An endless felt belt dips into a tank to pick up oil and turns round this pulley at the bottom. The pulley also has to keep the belt centred, because the driving pulley above is straight.

- Belt: 75 mm wide, 5 mm thick, its two runs pulling with up to 107 N together.
- Axle: 9.92 mm, turning with the pulley. At mid-width it has a flat, 6.5 mm long and 4 mm from its centre, for an M6 set screw.
- Bearing flanges face the pulley 47.8 mm either side of mid-width.
- The fork that carries it is 32 mm wide, centred on the axle and inside the belt loop. Its crosspiece is 47 mm above the axle's centre.
- The pulley hangs on a sliding rod, so its weight helps to tighten the belt.
- Always immersed in coolant; 300 a year.

Weight is welcome here, so the pulley is a solid 304 turning. About 250 cm³ weighs 2 kg and, less its buoyancy, adds 17 N to the pull on the two belt runs together, with no hollow to collect sludge.

At 60 mm diameter the belt runs pass 14 mm outside the fork. The width is 94 mm, which leaves 0.8 mm to each flange and 9.5 mm beyond each belt edge.

For centring, the middle 40 mm is cylindrical and the surface then curves down to 55 mm at the ends. The belt's edges lie about 1 mm lower than its middle, and the felt can follow that.

The 10 mm bore and the crown are turned in one chucking to run true. The M6 set screw sits at mid-width in a hole opened to 6.6 mm for the first 8 mm. A 12 mm long screw ends 14 mm below the surface, clear of the belt.

CAD program (CadQuery, mm):

```python
"""Lower pulley. Crowned; it is locked to the axle and runs between the flanges of the bushes."""

import math

import cadquery as cq

M3 = 3
M5 = 5
M6 = 6
M8 = 8
CLEAR = {M3: 3.4, M5: 5.5, M6: 6.6, M8: 9}  # ISO 273
EDGE = 0.5
PULLEY_D, PULLEY_END_D, PULLEY_W = 60, 55, 94
LAND_W = 40
SET_SINK = 8
AXLE_D = 10

end = PULLEY_W / 2

# The crown is an arc tangent to the land; it stops where the edge chamfer begins
drop = (PULLEY_D - PULLEY_END_D) / 2
run = end - LAND_W / 2
crown_r = (drop**2 + run**2) / (2 * drop)
crown_angle = math.asin(run / crown_r) - EDGE / crown_r
crown_end = (
    PULLEY_D / 2 - crown_r * (1 - math.cos(crown_angle)),
    LAND_W / 2 + crown_r * math.sin(crown_angle),
)

pulley = (
    cq.Workplane("XY")
    .moveTo(PULLEY_D / 2, 0)
    .lineTo(PULLEY_D / 2, LAND_W / 2)
    .tangentArcPoint(crown_end, relative=False)
    .lineTo(PULLEY_END_D / 2 - EDGE, end)
    .lineTo(AXLE_D / 2 + EDGE, end)
    .lineTo(AXLE_D / 2, end - EDGE)
    .lineTo(AXLE_D / 2, 0)
    .close()
    .revolve(360, (0, 0, 0), (0, 1, 0))
    .mirror("XZ", union=True)
)

result = pulley.copyWorkplane(
    cq.Workplane("XY", origin=(0, 0, PULLEY_D / 2))
).cboreHole(M6, CLEAR[M6], SET_SINK, PULLEY_D / 2)
```
